This shaft joins a bought stainless lead screw to the rotor of a stepper motor, and carries 0.45 N m and 260 N along its axis, either way. Take the front face of the rear bearing as zero: both bearings are 10 x 6 mm with 13.8 mm inner rings, the rear one lying behind zero with a DIN 471 circlip after it, and the front one at 30.8 to 36.8 mm; rotor cores with 11 mm bores lie at 3.3 to 15.3 and 17.3 to 29.3 mm, with an 11.2 mm bore magnet between, then a loose spacer with a 10.2 mm bore, which must follow a rotor 0.5 mm short. The screw's end, ground to 7.7 f6 and chamfered, starts at 9.8 mm and runs out forwards; the front bearing is fitted over the finished joint, which ends inside a 10 mm hole in the end cap. The shop makes 100,000 a year from its own bar.

The screw has to sit inside the shaft, so the shaft is a stepped sleeve with a solid tail, turned from stainless steel 304, which welds to a stainless screw. A 7.7 mm reamed bore centres the screw over 31 mm. The drill's cone at the bottom stops its end, so a push goes straight into the shaft.

Pull and torque pass through a laser seam in the nose. There the wall is 0.8 mm, thin enough to weld through, and the 9.3 mm outside lets the bearing pass.

A 13 mm collar stands on the rear bearing and stays clear of its outer ring. A groove 1.1 mm wide in the tail takes the circlip.

The cores press onto a straight knurl, 11.06 mm over its crests. It ends 2 mm inside the front core, so the spacer can follow a short rotor. Knurl and journals are ground in one holding, with run-out grooves at the collar.

The part in FreeCAD (millimetres):

```python
"""Shaft. z = 0 is the shoulder that stands on the rear bearing."""

from math import radians, tan

import FreeCAD as App
import Part
from FreeCAD import Vector

REAR_H, STACK_H, FRONT_H = 9.5, 30, 8.5
BREAK = 0.3  # chamfer on turned edges
SCREW_D = 8
SCREW_L, SCREW_OUT, TIP_CHAMFER = 270, 240, 1.3
JOURNAL_D, JOURNAL_TIGHT = 10, 0.005  # ground to k5
CORE_SEAT_D, CORE_TIGHT = 11, 0.06  # a straight knurl, whose crests are ground in one holding with the journals
SEAT_SHORT = 2  # the seat ends inside the front core, so that spacer and bearing can follow a short rotor
NOSE_D, NOSE_L = 9.3, 5  # holds one turn of seam, which stays a bead and two walls away from the journal
COLLAR_D, TAIL_L, LEAD_IN = 13, 2, 30
DRILL_D, DRILL_POINT, REAM_D, REAM_SHORT, CENTRE_L, CENTRE_POINT = 7.5, 140, 7.7, 0.5, 2, 60
GROOVE_W, GROOVE_DEPTH = 1.1, 0.2  # for a circlip to DIN 471, and as the wheel's run-out at the collar
CORE_H = 12
MAGNET_H = 2
SPACER_H = 1.5
BEARING_H = 6
REAR_SEAT = 2.2
FRONT_Z = REAR_H + STACK_H
FACE_Z = FRONT_Z + FRONT_H
MIDDLE_Z = REAR_H + STACK_H / 2
ROTOR_H = 2 * CORE_H + MAGNET_H
ROTOR_Z = MIDDLE_Z - ROTOR_H / 2
BEARING_Z = (REAR_SEAT, ROTOR_Z + ROTOR_H + SPACER_H)
SHOULDER_Z = REAR_SEAT + BEARING_H
WASHER_Z = BEARING_Z[1] + BEARING_H
SCREW_Z = FACE_Z + SCREW_OUT - SCREW_L
COLLAR_H, JOURNAL_END = ROTOR_Z - SHOULDER_Z, WASHER_Z - SHOULDER_Z  # along the shaft, from its shoulder
SEAT_END, NOSE_END, TAIL_END = COLLAR_H + ROTOR_H - SEAT_SHORT, JOURNAL_END + NOSE_L, -BEARING_H - TAIL_L


def slope(height, angle):
    return height * tan(radians(angle))


def turned(*points):
    """A solid of revolution about z, from (radius, z) corners."""
    corners = [Vector(r, 0, z) for r, z in points]
    profile = Part.Face(Part.makePolygon(corners + corners[:1]))
    return profile.revolve(Vector(0, 0, 0), Vector(0, 0, 1), 360)


def lead_in(large, small):
    """The length of the cone between two diameters."""
    return slope((large - small) / 2, 90 - LEAD_IN)


def drill_depths():
    """Where the drill's point and its full diameter end, along the shaft, for the screw's end to seat in the cone."""
    point = SCREW_Z - SHOULDER_Z - slope(SCREW_D / 2 - TIP_CHAMFER, 90 - DRILL_POINT / 2)
    return point, point + slope(DRILL_D / 2, 90 - DRILL_POINT / 2)


def ring(outside, inside, height):
    return Part.makeCylinder(outside / 2, height).cut(Part.makeCylinder(inside / 2, height))


journal, seat, collar, nose = (JOURNAL_D + JOURNAL_TIGHT) / 2, (CORE_SEAT_D + CORE_TIGHT) / 2, COLLAR_D / 2, NOSE_D / 2
point, drilled = drill_depths()
shaft = turned((0, TAIL_END + CENTRE_L), (slope(CENTRE_L, CENTRE_POINT / 2), TAIL_END), (journal - BREAK, TAIL_END),
               (journal, TAIL_END + BREAK), (journal, 0), (collar - BREAK, 0), (collar, BREAK), (collar, COLLAR_H),
               (seat, COLLAR_H), (seat, SEAT_END), (journal, SEAT_END + lead_in(CORE_SEAT_D, JOURNAL_D)), (journal, JOURNAL_END),
               (nose, JOURNAL_END + lead_in(JOURNAL_D, NOSE_D)), (nose, NOSE_END), (0, NOSE_END))
shaft = shaft.cut(
    turned((0, point), (DRILL_D / 2, drilled), (DRILL_D / 2, drilled + REAM_SHORT), (REAM_D / 2, drilled + REAM_SHORT),
           (REAM_D / 2, NOSE_END), (0, NOSE_END)))
for diameter, z in ((JOURNAL_D, -BEARING_H - GROOVE_W), (JOURNAL_D, -GROOVE_W), (CORE_SEAT_D, COLLAR_H)):
    shaft = shaft.cut(ring(COLLAR_D, diameter - 2 * GROOVE_DEPTH, GROOVE_W).translated(Vector(0, 0, z)))

result = shaft.removeSplitter()
Part.show(result)
```
